- Joins a gearmotor to the drive shaft of an oven conveyor that is taken out for cleaning.
- Datum: end face of the drive shaft, on its axis; z towards the motor.
- Drive shaft: 15 mm, with a 5 mm cross pin, 35 mm long, at z -8.
- Motor shaft: 8 mm, starts at z 5.5, with a flat 1 mm deep along its first 17 mm.
- Screw heads on the motor's mounting begin at z 22. Room round the axis: 40 mm radius.
- The axes may lie 1.5 mm apart, because the conveyor grows with heat.
- With the motor stopped at the right angle, the drive shaft must leave sideways, level, with nothing on the coupling undone.
- 3.5 N m at up to 4 rpm.
- 300 a year.

A shaft that leaves sideways needs an open path, so the hub has a slot right across its face, and the cross pin drives against the slot's walls. A jaw or sleeve coupling would have to be parted along the axis first.

The slot is 19 mm wide, which leaves the 15 mm shaft 2 mm each way, and 18 mm deep, to take the shaft's end and the pin. The hub is 40 mm across, so the 35 mm pin stays inside it. With the axes in line, the pin's ends touch the walls about 30 mm apart, so 3.5 N m presses with 117 N on each. With the axes 1.5 mm apart, one end can bear alone, as near as 13.5 mm to the motor's axis, and then takes up to 260 N, which also loads the motor shaft sideways.

The other 18 mm of the 36 mm length has an 8 mm reamed bore and an M5 set screw that bears on the motor shaft's flat. The hub is turned from stainless 303, which cuts cleanly, and the slot is milled.

The part in FreeCAD (millimetres):

```python
"""Coupling. Its slot drives the shaft's cross pin, with 2 mm of room each way. With the slot level, the conveyor draws out of it.
The origin is the middle of the slotted face, at z -15 from the brief's datum; z runs towards the motor."""

import FreeCAD as App
import Part
from FreeCAD import Vector

COUPLING_D = 40
COUPLING_L = 36
COUPLING_SLOT = (19, 18)
COUPLING_SET = 27
MOTOR_SHAFT = 8

body = Part.makeCylinder(COUPLING_D / 2, COUPLING_L)
bore = Part.makeCylinder(MOTOR_SHAFT / 2, COUPLING_L)
result = body.cut(bore)

slot = Part.makeBox(
    COUPLING_SLOT[0], 2 * COUPLING_D, COUPLING_SLOT[1],
    Vector(-COUPLING_SLOT[0] / 2, -COUPLING_D, 0),
)
result = result.cut(slot)

# M5 set screw hole, out along +x.
set_hole = Part.makeCylinder(2.5, 30, Vector(0, 0, COUPLING_SET), Vector(1, 0, 0))
result = result.cut(set_hole)

Part.show(result)
```
